- Right wall of a tracked mower's welded chassis; carries one track's drive and wheels. 4,000 a year.
- Positions are x/z: x ahead of the sprocket axis, z above ground. Inner face at y −141.
- Gearbox inside and bearing housing outside, each with a 60 mm spigot at 0/116 and four M6 on a 75 mm circle at 45°. Peak torque 90 N m.
- M6 roller axles at 84, 137, 190 and 243/41. M8 posts at 198/88 and 198/144. M8 idler axle, adjustable from 323 to 343/116; its tension lug is welded inside at 282/116.
- Lift pivot: 34 mm boss at 440/85. A 16 mm bar, 124 mm from it, must stop on this wall when 2.6° ahead of upright.
- Top shell: M4 at x 24, 76, 128, y −170, z 268.
- M4 for shelf at 165, 290/242 and driver at −14, 84/228; 12 mm grommet at −48/247.
- Welded floor: underside z 61, rear wall x −106.

Nearly everything on this side of the machine is located from one wall, so I make it one 4 mm S235 blank, laser-cut and bent, with the drive's bore finished after welding. Gearbox and bearing housing both centre in that 60 mm bore, so weld distortion can't set them apart.

At 90 N m each of the four screws carries 90/(4 × 0.0375) = 600 N, which is 25 MPa on the hole's edge.

The lower edge runs at z 54, 7 mm below the floor, which leaves a ledge for the weld. Under the roller axles it drops to z 28, to keep 13 mm below their centres. The top shell needs support only from x 24 to 128, so just 140 mm of the top edge is folded outward, with a relief notch at each end of the bend. The idler gets a 9 mm slot for its travel. The front edge leans back, so that the lift frame's bar lands on it at the stated angle.

The part in CadQuery (millimetres):

```python
"""Right side plate."""

import math
import cadquery as cq

SIDES = (-1, 1)  # right, left
CLEAR = {3: 3.4, 4: 4.5, 5: 5.5, 6: 6.6, 8: 9}  # clearance holes
AXLE_Z, WHEELBASE = 116, 330
WHEEL_R = 100
ROLLER_R = 25
ROLLER_XS = [84 + 53 * k for k in range(4)]  # the axles stay 4.6 clear of the sprocket and leave the idler its travel
ROLLER_Z = AXLE_Z - WHEEL_R + ROLLER_R
PLATE_T = 4
POSTS = [(198, AXLE_Z + b * 28) for b in SIDES]
TENSION_TRAVEL = (-7, 13)
CHASSIS_IN = 141
CHASSIS_TOP = 268
REAR_X = -106
CHASSIS_OUT = CHASSIS_IN + PLATE_T
SHELL_SCREWS = [(x, 170) for x in (24, 76, 128)]
FLANGE_X = (6, 146)
SHELF_SCREWS = [(x, 242) for x in (165, 290)]
REGISTER_D = 60
REDUCER_BOLTS = [(37.5 * math.cos(a), 37.5 * math.sin(a)) for a in map(math.radians, (45, 135, 225, 315))]
DRIVER_HOLES = (-49, 49)
CORE_DRIVER = (35, 228)
AERIAL_WAY = (-48, 247)
GROMMET = 12
PIVOT = (440, 85)
BOSS_L = 21
NOSE_X = 390
PIVOT_BOSS = dict(outside=[(34, BOSS_L)], inside=[(23, BOSS_L)])

bend_z, (x0, x1) = CHASSIS_TOP - 2 * PLATE_T, FLANGE_X
outside = cq.Workplane("XZ", origin=(0, -CHASSIS_OUT, 0))

# The plate's outline: (x, z) or (x, z, corner radius)
relief = [(x1 + 5, CHASSIS_TOP), (x1 + 5, bend_z - 4, 2), (x1, bend_z - 4, 2), (x1, bend_z),
          (x0, bend_z), (x0, bend_z - 4, 2), (x0 - 5, bend_z - 4, 2), (x0 - 5, CHASSIS_TOP)]
outline = [(REAR_X - 6, CHASSIS_TOP, 4), (REAR_X - 6, 88, 20), (-78, 54, 20), (45, 54, 20), (62, 28, 10),
           (268, 28, 10), (285, 54, 20), (464, 54, 22), (464, 104, 20), (443, 165, 40), (433, 243, 12),
           (NOSE_X + 2, CHASSIS_TOP, 8), *relief]
plate = outside.polyline([p[:2] for p in outline]).close().extrude(-PLATE_T)
for x, z, radius in (p for p in outline if len(p) > 2):
    corner = cq.selectors.NearestToPointSelector((x, -CHASSIS_IN - PLATE_T / 2, z))
    plate = plate.edges("|Y").edges(corner).fillet(radius)

# The holes for the roller axles and the posts, and the idler axle's slot
back, ahead = TENSION_TRAVEL
plate = (
    plate.copyWorkplane(outside)
    .pushPoints([(x, ROLLER_Z) for x in ROLLER_XS]).hole(CLEAR[6])
    .pushPoints(POSTS).hole(CLEAR[8])
    .pushPoints([(WHEELBASE + (back + ahead) / 2, AXLE_Z)])
    .slot2D(ahead - back + CLEAR[8], CLEAR[8]).cutThruAll()
)

# Reducer, pivot, aerial, shelf and driver
plate = (
    plate.copyWorkplane(outside)
    .pushPoints([(0, AXLE_Z)]).hole(REGISTER_D)
    .pushPoints([(x, AXLE_Z + z) for x, z in REDUCER_BOLTS]).hole(CLEAR[6])
    .pushPoints([PIVOT]).hole(PIVOT_BOSS["outside"][0][0] + 0.2)
    .pushPoints([AERIAL_WAY]).hole(GROMMET)
    .pushPoints(SHELF_SCREWS).hole(CLEAR[4])
    .pushPoints([(CORE_DRIVER[0] + x, CORE_DRIVER[1]) for x in DRIVER_HOLES]).hole(4)
)

# The flange, bent outwards with an inner radius of PLATE_T
flange = (
    cq.Workplane("YZ", origin=(x0, 0, 0))
    .moveTo(-CHASSIS_IN, bend_z - 1)
    .lineTo(-CHASSIS_IN, bend_z)
    .tangentArcPoint((-CHASSIS_OUT - PLATE_T, CHASSIS_TOP), relative=False)
    .lineTo(-184, CHASSIS_TOP)
    .lineTo(-184, CHASSIS_TOP - PLATE_T)
    .lineTo(-CHASSIS_OUT - PLATE_T, CHASSIS_TOP - PLATE_T)
    .tangentArcPoint((-CHASSIS_OUT, bend_z), relative=False)
    .lineTo(-CHASSIS_OUT, bend_z - 1)
    .close()
    .extrude(x1 - x0)
)
screws = (
    cq.Workplane("XY", origin=(0, 0, bend_z))
    .pushPoints([(x, -y) for x, y in SHELL_SCREWS])
    .circle(2)
    .extrude(CHASSIS_TOP - bend_z)
)

result = plate.union(flange).cut(screws)
```
